Two of these make the switch that lights a 12 V, 5 W lamp when a mirror door opens, so 300,000 are needed a year. Each is held on a plastic rib 7.1 mm long and 5 mm high, 1.6 mm thick at its foot and 1.5 mm at its top, beside the door's track, and has a wire welded to it. Take the rib's end away from the switch as datum: the door's straight edge passes 2.9 mm from the rib's near face and arrives about 31 mm along. It must push the first piece against the second, which faces it turned end for end, its rib's far end 70.7 mm from the datum and the rib itself 6.35 mm farther from the door than the first. Mouldings scatter by some tenths of a millimetre, and the pair must part again when the door leaves.

At 0.42 A the contact needs a clean surface and a steady force more than a large section. The leaf is spring-hard phosphor bronze, 0.3 x 5 mm, silver plated. One shape serves both places, so a single die makes all 300,000.

One end folds back round the rib. It is formed 0.3 mm closer at the mouth than it sits, so it grips by itself, and the folded tag takes the wire. From there the strip runs out to a nose 5 mm deep and ends in a straight tail.

The door pushes the first leaf's nose 2.2 mm. Its tail meets the second leaf's nose after about 0.8 mm; the other 1.4 mm is wipe, which absorbs the mouldings' scatter and presses with roughly 0.5 N. With 24 mm from rib to nose, the push bends the root to 1.5 x 110,000 x 0.3 x 2.2 / 24² = 190 MPa, and somewhat more against the second leaf; spring-hard bronze takes that.

CAD program (CadQuery, mm):

```python
"""Contact leaf, drawn as it sits on its rib; free, its fold is 0.3 mm closer at the mouth.

x runs from the fold, which lies 0.9 mm before the rib's end that is the datum; the door is on the -y side.
"""

import cadquery as cq

CONTACT_T = 0.3
CONTACT_W = 5
CONTACT_R = 0.6
CONTACT_ROOT, CONTACT_RIB, CONTACT_NOSE, CONTACT_DROP, CONTACT_TAIL, CONTACT_L = 8, 1.5, 32, 5, 38, 43  # lengths from its fold


def contact_line():
    """From the tag for the wire, round the fold, over the nose to the tail."""
    y = CONTACT_RIB + CONTACT_T
    return [(CONTACT_ROOT, y), (0, y), (0, 0), (CONTACT_NOSE - CONTACT_ROOT, 0), (CONTACT_NOSE, -CONTACT_DROP), (CONTACT_TAIL, 0), (CONTACT_L, 0)]


points = [cq.Vector(*p) for p in contact_line()]
radius = CONTACT_R
thickness = CONTACT_T
width = CONTACT_W

# Both sides of the strip, with the inside and outside corners of its bends
directions = [(b - a).normalized() for a, b in zip(points, points[1:])]
left, right, inside, outside = [], [], [], []
for i, p in enumerate(points):
    d1 = directions[max(i - 1, 0)]
    d2 = directions[min(i, len(directions) - 1)]
    n1, n2 = cq.Vector(-d1.y, d1.x), cq.Vector(-d2.y, d2.x)
    step = (n1 + n2) * (thickness / 2 / (1 + n1.dot(n2)))
    left.append(p + step)
    right.append(p - step)
    if 0 < i < len(points) - 1:
        turns_left = d1.cross(d2).z > 0
        inside.append(left[-1] if turns_left else right[-1])
        outside.append(right[-1] if turns_left else left[-1])


def at_corners(corners):
    """Picks the edges that stand on the given corners."""
    return lambda e: any((e.Center() - c).Length < 1e-3 for c in corners)


result = (
    cq.Workplane("XY")
    .polyline([(p.x, p.y) for p in left + right[::-1]])
    .close()
    .extrude(width / 2, both=True)
)
result = result.edges("|Z").filter(at_corners(inside)).fillet(radius)
result = result.edges("|Z").filter(at_corners(outside)).fillet(radius + thickness)
```
